This part closes the rear of a robot gripper's motor, houses its driver board, and fixes the gripper to the arm. The gripper must come off whole, leaving the board open to view.

From the motor's axis and rear face, angles anticlockwise seen from the front:
- Motor housing: 57 mm across, bore 43.03 mm; four M3 bolts from the front on a 49 mm circle, the first at 45°, reaching 7 mm behind the rear face.
- Rear rotor bearing 6 × 13 × 5 mm, from 4.3 mm in front of the rear face to 0.7 mm behind it, which must slide, with a spring washer needing 0.8 mm behind it. The encoder magnet on the shaft's end, 4 mm across, reaches 2.5 mm behind the rear face and must face the board.
- Board: 41 mm across, 8.1 mm deep; two M2 screws 35 mm apart at ±90°. Motor plug, 12 × 4.4 mm, at 17 mm radius and 210°; supply plug, 15.5 × 5.3 mm, from the side at 0°, in the rearmost 5.3 mm of the board's depth.
- Tool flange behind: 45.97 mm across, 6 mm thick; radial key 16.26 mm wide at 0°; radial M2.5 threads 2.7 mm behind its face at 85°, 180° and 275°.
- Torque 10 N m at peak. Five a year.

Motor, bearing and tool flange share one axis, so this is a turned part, 6061 in two chuckings, with the openings milled afterwards.

A wall across the middle divides it. In front, a 42.99 mm spigot centres it in the motor housing, and a hub holds the bearing in a 13.02 mm seat where it can slide against its washer. Behind lies a chamber 43 mm wide and 9.5 mm deep for the board. The motor's plug comes through a slot in the wall.

At the rear a skirt slips 6 mm over the tool flange, and three sunk M2.5 screws hold it. They needn't carry torque: one notch, 16.3 mm wide, takes the flange's key and also lets in the supply plug. With a lever of about 24 mm, 10 N m is 410 N on the key's side, or 12 MPa on 5.8 × 6 mm.

The three sinks begin 0.1 mm under the outside, and above them each hole is opened through the surface at its full 5.6 mm. Without that, a skin up to 0.1 mm thick would stay there and shut the screws out.

The long bolts end in blind M3 threads here, so the gripper stays together when it comes off. A ring of short slots and a fine groove mark the outside.

The part in FreeCAD (millimetres):

```python
"""Gripper base."""

import math

import FreeCAD as App
import Part
from FreeCAD import Vector

PITCH = {2: 0.4, 2.5: 0.45, 3: 0.5, 4: 0.7, 5: 0.8, 6: 1, 8: 1.25}
CLEAR = {2: 2.4, 2.5: 2.9, 3: 3.4, 4: 4.5, 5: 5.5, 6: 6.6, 8: 9}
SINK = 2.24  # ISO 10642 head over thread
HOUSING_D = 57
HOUSING_PCD = 49
STATOR_D = 43
SNUG = 0.01  # how much smaller than STATOR_D the spigot is
DRIVER_L = 12
CHAMBER_D = 43
CHAMBER_L = 9.5
BOARD_PCD = 35
BOARD_BACK = -2.8
ROTOR_BEARING = (6, 13, 5)
BEARING_HUB_R = 9
PLUG = (15.5, 5.3)
MOTOR_PLUG = (12, 4.4)
PHASE_R = 17
PHASE_ANGLE = 210
ADAPTER_T = 6
ADAPTER_D, ADAPTER_KEY, ADAPTER_SCREW_Z, ADAPTER_SCREW_ANGLES = 46, 45, -2.7, (-40, 130, 225)  # the skirt's bore, the key's angle, and the height and angles of the three screws; the angles are the tool flange's own, and are turned back by 45 here, where the key is at 0
ORIGIN = Vector(0, 0, 0)
UP = Vector(0, 0, 1)
SIDES = (1, -1)


def polar(r, angle):
    return r * math.cos(math.radians(angle)), r * math.sin(math.radians(angle))


def bolt_circle(d):
    return [polar(d / 2, 45 + 90 * k) for k in range(4)]


def on(way, points):
    """Places for holes or screws: each a point and the way out of the face."""
    return [(Vector(*p), way) for p in points]


def on_top(z, points):
    return on(UP, [(x, y, z) for x, y in points])


def radial(r, angle, heights):
    return on(Vector(*polar(1, angle), 0), [(*polar(r, angle), z) for z in heights])


def half(*points):
    """The half section (r, z) of a round piece; a third number chamfers that corner."""
    corners = []
    for before, p, after in zip(points[-1:] + points[:-1], points, points[1:] + points[:1]):
        here = Vector(p[0], 0, p[1])
        if len(p) == 3:
            for q in (before, after):
                corners.append(here + (Vector(q[0], 0, q[1]) - here).normalize() * p[2])
        else:
            corners.append(here)
    return Part.Face(Part.makePolygon(corners + corners[:1]))


def recess(body, spots, d, depth):
    return body.cut([Part.makeCylinder(d / 2, depth, p, way * -1) for p, way in spots])


def slit(body, spots, d, width):
    """What a slitting saw takes."""
    return recess(body, spots, d, width)


def groove(body, r, z, width):
    """What a grooving tool takes, down to the radius r."""
    base = Vector(0, 0, z - width / 2)
    ring = Part.makeCylinder(2 * r, width, base).cut(Part.makeCylinder(r, width, base))
    return body.cut(ring)


def tap(body, spots, m, depth, blind=False):
    """A thread at its major diameter; in a blind hole the tap drill goes two pitches further."""
    body = recess(body, spots, m, depth)
    if blind:
        body = recess(body, spots, round(m - PITCH[m], 1), depth + 2 * PITCH[m])
    return body


def countersink(body, spots, m, depth):
    body = recess(body, spots, CLEAR[m], depth)
    return body.cut([Part.makeCone(SINK * m / 2, CLEAR[m] / 2, (SINK * m - CLEAR[m]) / 2, p, way * -1) for p, way in spots])


HOUSING_SCREWS = bolt_circle(HOUSING_PCD)
BOARD_SCREWS = [(0, s * BOARD_PCD / 2) for s in SIDES]
HOUSING_R = HOUSING_D / 2
DASH_ANGLES, DASH_CUTTER, DASH_DEPTH, DASH_W, DASH_Z = [22.5 + 45 * k for k in range(8)], 40, 0.7, 1.5, 8
NOTCH = (PLUG[0] + 0.8, CHAMBER_L + BOARD_BACK + 0.4)  # width, depth; for the supply plug and the key


def dashes(body, z):
    """A ring of short slots."""
    return slit(body, on_top(z + DASH_W, [polar(HOUSING_R - DASH_DEPTH + DASH_CUTTER / 2, a) for a in DASH_ANGLES]), DASH_CUTTER, DASH_W)


def bearing_hub(lip, mouth, play):
    """The inside of a rotor bearing's seat, from its mouth to its lip, which is 1 thick."""
    seat, inner, past = (ROTOR_BEARING[1] + play) / 2, 5.3, math.copysign(1, lip - mouth)
    return [(seat, mouth, 0.3), (seat, lip), (inner, lip), (inner, lip + past)]


def motor_window(z, height):
    """The slot for the motor's plug, lying across the radius at PHASE_ANGLE."""
    r = (MOTOR_PLUG[1] + 0.4) / 2
    s = (MOTOR_PLUG[0] + 0.4) / 2 - r
    a, b = Vector(PHASE_R + r, -s, z), Vector(PHASE_R + r, s, z)
    c, d = Vector(PHASE_R - r, s, z), Vector(PHASE_R - r, -s, z)
    outline = Part.Wire([
        Part.LineSegment(a, b).toShape(),
        Part.Arc(b, Vector(PHASE_R, s + r, z), c).toShape(),
        Part.LineSegment(c, d).toShape(),
        Part.Arc(d, Vector(PHASE_R, -s - r, z), a).toShape(),
    ])
    window = Part.Face(outline).extrude(UP * height)
    window.rotate(ORIGIN, UP, PHASE_ANGLE)
    return window


def driver_housing(rear):
    """Closes the motor with the rear rotor bearing, which slides in its seat, and holds the driver board in a chamber behind it; z = 0 is the tool flange's front face, 12 behind the motor's rear face, and z points forward."""
    spigot, wall, mouth = (STATOR_D - SNUG) / 2, DRIVER_L + 1, CHAMBER_L + 1 + ROTOR_BEARING[2]
    section = half(*rear, (HOUSING_R, DRIVER_L, 0.3), (spigot, DRIVER_L), (spigot, wall, 0.3), (BEARING_HUB_R, wall), (BEARING_HUB_R, mouth, 0.3),
                   *bearing_hub(CHAMBER_L + 1, mouth, 0.02), (CHAMBER_D / 2, CHAMBER_L))
    body = section.revolve(ORIGIN, UP, 360)
    width, depth = NOTCH
    body = body.cut(Part.makeBox(14, width, depth + ADAPTER_T, Vector(HOUSING_PCD / 2 - 7, -width / 2, -ADAPTER_T)))
    body = body.cut(motor_window(CHAMBER_L, wall - CHAMBER_L))  # the motor's plug stands in it, and clocks the stator while its compound sets
    body = dashes(body, DASH_Z)
    return tap(body, on_top(wall, BOARD_SCREWS), 2, wall - CHAMBER_L)


def adapter_screws(r, turn=0):
    return [at for angle in ADAPTER_SCREW_ANGLES for at in radial(r, angle + turn, [ADAPTER_SCREW_Z])]


def make_gripper_base():
    """The gripper's driver housing. The long bolts end in it, and its skirt goes over the tool flange: with three screws out, the gripper comes off whole and its driver lies open."""
    r = ADAPTER_D / 2
    base = driver_housing([(CHAMBER_D / 2, 0), (r, 0), (r, -ADAPTER_T, 0.4), (HOUSING_R, -ADAPTER_T, 0.2)])
    base = groove(base, HOUSING_R - 0.3, 0.7, 0.5)
    base = tap(base, on_top(DRIVER_L, HOUSING_SCREWS), 3, 8.5, blind=True)
    base = countersink(base, adapter_screws(HOUSING_R - 0.1, -ADAPTER_KEY), 2.5, HOUSING_R - r)
    base = recess(base, adapter_screws(HOUSING_R + 1, -ADAPTER_KEY), SINK * 2.5, 1.1)  # opens the sinks through the round outside
    return base.removeSplitter()


result = make_gripper_base()
Part.show(result)
```
